- The strut of a toggle clamp, pushing between a handle pin and the ball end of an adjusting screw: 8.4 kN, about 30° off the screw's axis.
- Origin at the jaw pivot, mm, clamp locked; y toward the jaws, x toward the screw.
- Pin, 6.85 diameter, at (−14.2, −24.8), in a channel 6.5 wide. The channel's back, its inside corners rounded to 3.2 radius, passes 13 from the pin and should stop the link when it is 55° open.
- Ball, 2.44 radius, at (18, −80). The screw can't take side load. It runs along y in a tube of 13 bore, slotted 6.5 wide on the −x side, which narrows to a channel 6.5 wide toward the jaws. The link swings up to 23° on the ball as the clamp opens, and 3.4° the other way as the screw is run out.
- A 3 × 10 slotted pin, pressed in at (18.5, −73.5), keeps the link in the tube.
- Locked, it rests on two lever edges along a line through (−3, −66.2), leaning 11.7° toward −x.
- 20,000 a year.

The link is a flat strut, blanked from 6 mm C45 and hardened. It fills the 6.5 mm channel without shims. The shank is about 12 mm wide, so the direct stress is only 8400 / (12 × 6) = 117 MPa.

The tail does most of the work. A milled cup of 2.5 mm radius takes the ball, and is opened out by 24° for the swing. Round it the heel is milled to 6.4 mm radius. It bears on the tube's 13 mm bore, so the side thrust goes into the tube and not the screw.

A hump on the side carries a milled flat that lands on both lever edges. Milling this face after blanking sets how far the toggle passes centre.

A small toe beside the pin's eye meets the rounded inside corners of the channel and ends the opening. The pin's bore is reamed to 7 mm. The link is blackened after hardening.

The model, in CadQuery:

```python
"""Toggle link."""

from math import acos, atan2, cos, dist, sin
import cadquery as cq

C = (-14.2, -24.8)
AXIS_X = 18  # the screw's axis
T = (AXIS_X, -80)  # the screw's ball tip; C stands 0.7 past dead centre when locked
SHEET = 2
LINK_T = 6
PIVOT_D = 7
TUBE_D = 17
SEAT_R, SEAT_SWING = 2.5, 24  # a cup for the screw's ball tip, open so many degrees for the link's swing
HEEL_R, HEEL_RELIEF = TUBE_D / 2 - SHEET - 0.1, 4  # the heel fits the tube's bore, and takes the side thrust off the screw
TAIL_PIN = (18.5, -73.5)  # longer than the channel is wide, it can leave the tube neither sideways nor forward
TOE = (-18.5, -17, 3)  # meets the moving handle's back when open
HUMP = [(-5.5, -56.5, -3), (-1.3, -61.2, 3), (0, -68.3, 3), (2.2, -82, -10)]
LAND, LAND_ANGLE = (-3, -66.2), 11.7  # a milled flat on the hump; it lies on both edges of the release lever when locked
TAIL = [(14.4, -80.2, 2), (22.8, -78.8, 2), (*TAIL_PIN, 4)]
LINK = [(*C, 5.5), TOE, (*C, 6.3), *HUMP, *TAIL]
SPRING_PIN_D = 3


def outline(arcs):
    """The closed wire of the arcs and the tangents between them."""
    runs = []
    for (x0, y0, r0), (x1, y1, r1) in zip(arcs, arcs[1:] + arcs[:1]):
        out = atan2(y1 - y0, x1 - x0) - acos((r0 - r1) / dist((x0, y0), (x1, y1)))
        runs.append(((x0 + r0 * cos(out), y0 + r0 * sin(out)), (x1 + r1 * cos(out), y1 + r1 * sin(out))))
    wire = cq.Workplane("XY").moveTo(*runs[0][0])
    for (_, end), (start, _) in zip(runs, runs[1:] + runs[:1]):
        wire = wire.lineTo(*end).tangentArcPoint(start, relative=False)
    return wire.close()


def across_screw(swing):
    """The workplane at the ball tip, square to the screw's axis but for the swing."""
    return cq.Workplane("XZ", origin=(*T, 0)).transformed(rotate=(0, swing, 0))


link = (
    outline(LINK)
    .moveTo(*C).circle(PIVOT_D / 2)
    .moveTo(*TAIL_PIN).circle(SPRING_PIN_D / 2)
    .extrude(LINK_T / 2, both=True)
)

link = link.cut(cq.Workplane("XY", origin=(*T, 0)).sphere(SEAT_R))
for swing in (HEEL_RELIEF, -SEAT_SWING):
    link = link.cut(across_screw(swing).circle(SEAT_R).extrude(LINK_T))

# the heel
heel = across_screw(HEEL_RELIEF).circle(HEEL_R).extrude(TUBE_D, both=True)
link = link.cut(
    across_screw(HEEL_RELIEF)
    .center(TUBE_D / 2, 0)
    .rect(TUBE_D, TUBE_D)
    .extrude(TUBE_D, both=True)
    .cut(heel)
)

link = link.cut(
    cq.Workplane("XY", origin=(*LAND, 0))
    .transformed(rotate=(0, 0, LAND_ANGLE))
    .center(-1, 0)
    .box(2, 14, LINK_T)
)

result = link
```
